Job: cover the right front of a robot's chest. Datum: the middle of the shoulder axis; x forward, y left, z up, in mm.

- Frame: two M3 threads facing forward at x 54, y −80, z 0 and −191.
- Left chest shell: glued on at y 0, wall 2.5.
- Collar above begins at z 41; the lower edge is at z −255, with an outward lip.
- Back shell's seam: x 0 above z −55, x 44 from z −95 to −195, then sloping to x 68 at the bottom.
- The shoulder drive passes in a round opening of radius 64 about the datum axis.
- A speaker sits behind the skin at y 0, z −15, and must be heard.
- Chest outline: up to 308 wide, its front at x 126.
- It comes off forward for battery service.
- 60 a year.

This is a large, curved skin without a structural load, so it is sintered PA12 with a 2.5 mm wall, painted light blue. No mould is needed.

The frame lies far behind the skin, so the two screw bosses are long, about 55 to 65 mm. They are 10 mm across. A 6.5 mm well takes the driver down to a 4 mm floor, so short M3 screws serve. Both enter from the front, the way the shell comes off.

At the centre joint a tongue reaches 6 mm under the left shell, 1.8 mm thick with 0.2 mm for glue. It lines up the two skins and adds glue area. The tongue is interrupted between about z −29 and −1, because it would cover sound holes there. Six 3 mm holes on this side make half of the speaker's grille.

The edges to collar and back shell leave 0.6 mm seams, the back shell's measured along x; where that seam slopes between z −95 and −55, the gap square to it is 0.4 mm. The lower edge flares 3 mm outward into the lip.

The model, in build123d:

```python
"""Right chest shell. x forward, y left, z up; the middle of the shoulder axis lies at (12, 0, 1345)."""

import math
from bisect import bisect
from functools import cache
from itertools import accumulate
from build123d import *

TRUNK_X = 12
SHOULDER_Z = 1345
RIGHT = 1
WALL, SEAM = 2.5, 0.6
CHEST_ROWS = [(1090, -109, 137, 138, 2.8), (1115, -110, 138, 140, 2.8), (1200, -116, 138, 148, 3), (1290, -118, 134, 154, 3.2), (1350, -112, 127, 154, 3.2),
              (1388, -96, 118, 146, 3.2), (1410, -78, 104, 118, 2.8), (1425, -56, 94, 78, 2.2), (1438, -44, 87, 65, 2), (1456, -41, 85, 63, 2)]
HEM_ROWS = [(1090, -112, 140, 141, 2.8), (1099, -108, 136, 137, 2.8)]  # the chest's hem flares into a lip
DECK_Z = 1150
TORSO_PLATE = 8
BULKHEAD_X = 50
FRONT_SCREWS = [(y, z) for y in (-80, 80) for z in (DECK_Z + TORSO_PLATE / 2, 1345)]
COLLAR_Z, SHOULDER_HOLE = 1386, 64  # the collar is split off to fit the printer


def section(x, y0, y1, z0, z1, n, mid, side):
    """The outline across X at x: y0 to y1 wide at height mid, z0 to z1 high. n: 2 an ellipse, 6 nearly square, above and below."""
    y, half, edges = (y0 + y1) / 2, (y1 - y0) / 2, []
    for high, power in zip((z1 - mid, z0 - mid), n):
        turns = [k * math.pi / 400 for k in range(401)]
        rise = [abs(math.sin(t)) ** (2 / power) if 0 < k < 400 else 0 for k, t in enumerate(turns)]
        fine = [Vector(x, y + half * math.copysign(abs(math.cos(t)) ** (2 / power), math.cos(t)), mid + high * r) for t, r in zip(turns, rise)]
        run = [0, *accumulate((b - a).length for a, b in zip(fine, fine[1:]))]
        spots = [(bisect(run, s := run[-1] * k / 12) - 1, s) for k in range(1, 12)]
        points = [fine[0], *(fine[i] + (fine[i + 1] - fine[i]) * ((s - run[i]) / (run[i + 1] - run[i])) for i, s in spots), fine[-1]]
        ways = [Vector(0, 0, way * high).normalized() * (run[-1] / 12) for way in (1, -1)]
        edges.append(Edge.make_spline(points, ways, parameters=list(range(13)), scale=False))
    return Wire([edges[side < 0], Edge.make_line((x, y0, mid), (x, y1, mid))] if side else edges)


def rounded(row, depth, how):
    """Rows that close an end over depth: a "dome", a barrel about "y" or "z", or "flat" with an edge of that radius."""
    x, y0, y1, z0, z1, n, mid = row
    y, out = (y0 + y1) / 2, []
    for f in (0.12, 0.2, 0.3, 0.4, 0.5, 0.6, 0.7, 0.8, 0.87, 0.93, 0.97, 0.99, 1):
        fy, fz = {"dome": (f, f), "y": (0.7 + 0.3 * f, f), "z": (f, 1 - (1 - f) ** 3), "flat": (1, 1)}[how]
        edge = abs(depth) * (1 - f) * (how == "flat")
        out.append((x + depth * (1 - math.sqrt(1 - f * f)), y + (y0 - y) * fy + edge, y + (y1 - y) * fy - edge, mid + (z0 - mid) * fz + edge, mid + (z1 - mid) * fz - edge, n, mid))
    return out


def even(rows):
    """Rows at even steps, on curves that pass through the given ones and never overshoot them."""
    flat = [(*r[:5], *(r[5] if isinstance(r[5], tuple) else (r[5], r[5])), r[6]) for r in rows]
    steps = [math.hypot(b[0] - a[0], max(abs(v - u) for u, v in zip(a[1:5], b[1:5]))) for a, b in zip(flat, flat[1:])]
    rates = [[(v - u) / h for u, v in zip(a, b)] for a, b, h in zip(flat, flat[1:], steps)]
    slopes = [rates[0], *([2 * p * q / (p + q) if p * q > 0 else 0 for p, q in zip(a, b)] for a, b in zip(rates, rates[1:])), rates[-1]]
    out, count = [], min(max(round(sum(steps) / 15), 16), 36)
    for i in range(count):
        s, k = i * sum(steps) / (count - 1), 0
        while k < len(steps) - 1 and s > steps[k]:
            s, k = s - steps[k], k + 1
        t, h = s / steps[k], steps[k]
        r = [(1 + 2 * t) * (1 - t) ** 2 * a + t * (1 - t) ** 2 * h * p + t * t * (3 - 2 * t) * b + t * t * (t - 1) * h * q for a, b, p, q in zip(flat[k], flat[k + 1], slopes[k], slopes[k + 1])]
        out.append((*r[:5], (r[5], r[6]), r[7]))
    return out


def skin(rows, wall=0.0, start=None, end=None, side=0, at=Plane.XY):
    """A smooth solid along X through the rows; with wall, the room inside it, which runs past an open end.
    start, end: (depth, kind) closes that end. side 1 or -1 gives the half above or below the parting, less half the seam."""
    if wall:
        slope = lambda k, i: (rows[min(k + 1, len(rows) - 1)][i] - rows[max(k - 1, 0)][i]) / (rows[min(k + 1, len(rows) - 1)][0] - rows[max(k - 1, 0)][0])
        rows = [(r[0], *(r[i] + wall * math.hypot(1, slope(k, i)) * (1 if i % 2 else -1) for i in range(1, 5)), *r[5:]) for k, r in enumerate(rows)]
    for way, how in ((1, start), (-1, end)):
        first, rest = (rows[0], rows[1:]) if way > 0 else (rows[-1], rows[-2::-1])
        first = (first[0] + way * (wall if how else -bool(wall)), *first[1:])
        rows = ((rounded(first, way * max(how[0] - wall, 1), how[1]) if how else [first]) + rest)[::way]
    parting = side * (-1 if wall else SEAM / 2)
    return Solid.make_loft([at * section(*r[:6], r[6] + parting, side) for r in even(rows)])


def trunk(rows, wall=0.0, **ends):
    """The same for a body that stands upright and is alike on both sides."""
    return skin([(z, back, front, -half, half, n, 0) for z, back, front, half, n in rows], wall, at=Plane((0, 0, 0), x_dir=(0, 0, 1), z_dir=(0, 1, 0)), **ends)


def frame(origin=(0, 0, 0), z=(0, 0, 1), x=None):
    """A place: its origin, and where its z and x point."""
    return Location(Plane(origin, x_dir=x or ((0, 1, 0) if abs(z[0]) > 0.9 else (1, 0, 0)), z_dir=z))


AHEAD = (1, 0, 0)


def outline(plane, *corners):
    """A face like a belt round pulleys (x, y, radius), anticlockwise: no radius is a sharp corner, a negative one is hollow."""
    pulleys = [(Vector(c[0], c[1]), c[2] if len(c) > 2 else 0) for c in corners]
    spans, edges = [], []
    for (a, ra), (b, rb) in zip(pulleys, pulleys[1:] + pulleys[:1]):
        out = (b - a).normalized().rotate(Axis.Z, -math.degrees(math.acos((ra - rb) / (b - a).length)))
        spans.append((a + out * ra, b + out * rb, out))
    for (start, end, out), (onward, _, after), (centre, r) in zip(spans, spans[1:] + spans[:1], pulleys[1:] + pulleys[:1]):
        edges.append(Edge.make_line(start, end))
        if (onward - end).length > 1e-4:
            turn = math.degrees(math.atan2(out.cross(after).Z, out.dot(after))) % 360 - (360 if r < 0 else 0)
            edges.append(Edge.make_three_point_arc(end, centre + out.rotate(Axis.Z, turn / 2) * r, onward))
    return plane * Face(Wire(edges))


def oblong(plane, x0, y0, x1, y1, r=0):
    return outline(plane, (x0 + r, y0 + r, r), (x1 - r, y0 + r, r), (x1 - r, y1 - r, r), (x0 + r, y1 - r, r))


def side_view(y):
    """x forward and z up, seen from the right, at that y; extrusions run toward -y."""
    return Plane.XZ.offset(-y)


def half_section(profile):
    return Face(Wire.make_polygon([(r, 0, z) for r, z in profile]))


FRONT_X = TRUNK_X + BULKHEAD_X + TORSO_PLATE / 2
SPEAKER_AT = (0, 1330)


def facing(points, x, way):
    """Places at (y, z) on a face that looks ahead or behind."""
    return [frame((x, y, z), way) for y, z in points]


FLOOR, BOSS, WELL, PILOT = 4, 10, 6.5, 2.3  # under a shell's screw heads; across its bosses and the holes down them; the hole for a thread-forming screw


def prism(face, depth):
    return Solid.extrude(face, face.normal_at() * depth)


def sideways(*corners, y=(-200, 200)):
    """A cutter that runs along y."""
    return prism(outline(side_view(y[1]), *corners), y[1] - y[0])


def block(x, y, z):
    return Solid.make_box(x[1] - x[0], y[1] - y[0], z[1] - z[0], Plane((x[0], y[0], z[0])))


def column(place, d, start=0, length=150):
    return Solid.make_cylinder(d / 2, length, Plane(place * Pos(0, 0, start)))


def wells(places):
    """Sunk holes for M3 screws, down the bosses that stand on these places."""
    well = Solid.revolve(half_section([(0, -1), (1.7, -1), (1.7, FLOOR), (WELL / 2, FLOOR), (WELL / 2, 160), (0, 160)]), 360, Axis.Z)
    return [well.moved(p) for p in places]


def shell(outside, room, screwed=(), formed=(), cuts=(), pads=(), boss=BOSS, reach=0):
    """The skin less its room. Bosses stand on the places screwed (a screw from outside) and formed (a thread-forming screw from inside);
    reach is the length of their feet, where these stand beyond the parting."""
    bosses = [column(p, boss) for p in screwed] + [column(p, 7) for p in formed] + list(pads)
    with BuildPart() as piece:
        add(outside, clean=False)
        add(room.cut(*bosses) if bosses else room, mode=Mode.SUBTRACT, clean=False)
        for cut in cuts:
            add(cut, mode=Mode.SUBTRACT, clean=False)
        if reach:
            add([column(p, boss - 0.6, 0, reach + 2) for p in screwed] + [column(p, 6.6, 0, reach + 2) for p in formed], clean=False)
        if screwed or formed:
            add(wells(screwed) + [column(p, PILOT, -1, 9) for p in formed], mode=Mode.SUBTRACT, clean=False)
    with BuildPart() as laid:
        add(max(piece.solids(), key=lambda s: s.volume), clean=False)
    return laid.part


GLUE_LINE = 0.05
LAP, LAP_THICK, LAP_GAP = 6, 2, 0.2  # at each joint one print has a lip that lies under the other


def lip(body, root, reach, gap=LAP_GAP):
    """A strip under the wall of body(wall): it grows out of the wall inside root, and runs on clear of it inside reach."""
    return (body(WALL / 2) & root).fuse(body(WALL + gap) & reach).cut(body(WALL + LAP_THICK))


def lap(body, axis, at, side, **limits):
    """The lip of a joint across axis, for the print on that side; limits are its span along the two other axes."""
    zone = lambda a, b, less: block(**{k: (u + less, v - less) for k, (u, v) in limits.items()}, **{axis: sorted((at + side * a, at + side * b))})
    return lip(body, zone(0.5, LAP, 0), zone(-LAP, LAP - 1, 1))


def part_of(whole, *joints, lips=(), turn=0):
    """What lies on one side of each joint, (plane, side), with its lips; turn: as it stands in the printer."""
    with BuildPart() as piece:
        add(whole, clean=False)
        for plane, side in joints:
            extrude(oblong(plane.offset(side * GLUE_LINE / 2), -2000, -2000, 2000, 2000), -side * 400, mode=Mode.SUBTRACT, clean=False)
        for strip in lips:
            add(strip, clean=False)
    with BuildPart() as laid:
        add(max(piece.solids(), key=lambda s: s.volume).rotate(Axis.Z, turn), clean=False)
    return laid.part


@cache
def chest_skin(wall):
    return trunk(CHEST_ROWS, wall)


@cache
def hemmed_skins():
    return chest_skin(0).fuse(trunk(HEM_ROWS)), chest_skin(WALL)


def armholes():
    return [column(frame((TRUNK_X, side * 108, SHOULDER_Z), (0, side, 0)), 2 * SHOULDER_HOLE) for side in (-1, 1)]


def chest_seam(front):
    """All that the collar and the shell across the side seam take: the back shell if front is true, else the chest's front."""
    step, top = (SEAM / 2 if front else -SEAM / 2), COLLAR_Z - SEAM
    seam = [(84 + step, 1080), (56 + step, 1150), (56 + step, 1250), (TRUNK_X + step, 1290), (TRUNK_X + step, top)]
    return sideways((-200, 1080), *seam, (200, top), (200, 1500), (-200, 1500)) if front else sideways(*seam[::-1], (200, 1080), (200, 1500), (-200, 1500), (-200, top))


@cache
def chest():
    grille = [column(frame((FRONT_X + 30, y, SPEAKER_AT[1] + z), AHEAD), 3) for y in (-12, -4, 4, 12) for z in (-8, 0, 8)]
    return shell(*hemmed_skins(), screwed=facing(FRONT_SCREWS, FRONT_X, AHEAD), cuts=[chest_seam(True), armholes(), grille])


side = RIGHT

strips = [lap(chest_skin, "y", 0, -1, x=(60, 200), z=span) for span in ((1102, 1316), (1344, 1382)) if side == RIGHT]

result = part_of(chest(), (Plane.XZ, side), lips=strips)
```
